A spinning weapon in a 150 g robot must not wander toward the left side plate. Something has to stand on the fixed shaft between that plate and the weapon's left bearing. Distances are from the plate's inner face.

- Shaft: 5.96 mm diameter, not turning.
- Bearing face at 9.5 mm. Its inner ring, 7.8 mm outside diameter, stands still; its outer ring, from 10.4 mm diameter outward, spins at 11,000 rpm and must not be touched. The shields between lie 0.35 mm below the face.
- Leave the weapon 0.4 mm of end float on this side.
- The weapon weighs 32 g. In a sideways knock of 3,700 m/s² it pushes with about 120 N.
- It slides on by hand during assembly.
- One a year.

The length follows from the gap: 9.5 less 0.4 of float gives 9.1 mm. The bore is 6.2, an easy slide on the shaft.

At the bearing the tube is 8 mm outside. That covers the inner ring to its outer edge and stays 1.2 mm inside the spinning outer ring all round; the shields lie lower, so they aren't touched. Contact with the ring is 17.6 mm², so 120 N gives about 7 MPa, easy for ABS.

Toward the plate the tube widens through a 3 mm cone into a foot, 13.6 in diameter and 1 thick. The foot spreads the push over the plate and keeps the tube square to it.

I print it solid in ABS, standing on the foot, with 0.1 mm layers for the length. The cone narrows upward, so nothing overhangs. The spacer goes on before the left plate, bearing end first, and 0.24 mm of play in the bore lets that end start without a chamfer. A 0.3 mm chamfer in the bore at the foot keeps the first layers, which spread on the bed, off the shaft.

The part in CadQuery (millimetres):

```python
"""Short spacer."""

import cadquery as cq

LEAD_IN = 0.3
HALF_GAP = 40.5
BEATER_LEFT = -29.2
FLANGE_T = 1.8
LEFT_BEARING_Y = BEATER_LEFT - FLANGE_T
LEFT_FLOAT = 0.4
SHORT_SPACER_L = HALF_GAP + LEFT_BEARING_Y - LEFT_FLOAT
SPACER_D, SPACER_BORE = 8, 6.2
SPACER_FOOT_D, SPACER_FOOT_T, SPACER_CONE_L = 13.6, 1, 3

length = SHORT_SPACER_L

bore = SPACER_BORE / 2
result = (
    cq.Workplane("XZ")
    .polyline([
        (bore + LEAD_IN, 0),
        (SPACER_FOOT_D / 2, 0),
        (SPACER_FOOT_D / 2, SPACER_FOOT_T),
        (SPACER_D / 2, SPACER_FOOT_T + SPACER_CONE_L),
        (SPACER_D / 2, length),
        (bore, length),
        (bore, LEAD_IN),
    ])
    .close()
    .revolve(360, (0, 0, 0), (0, 1, 0))
)
```
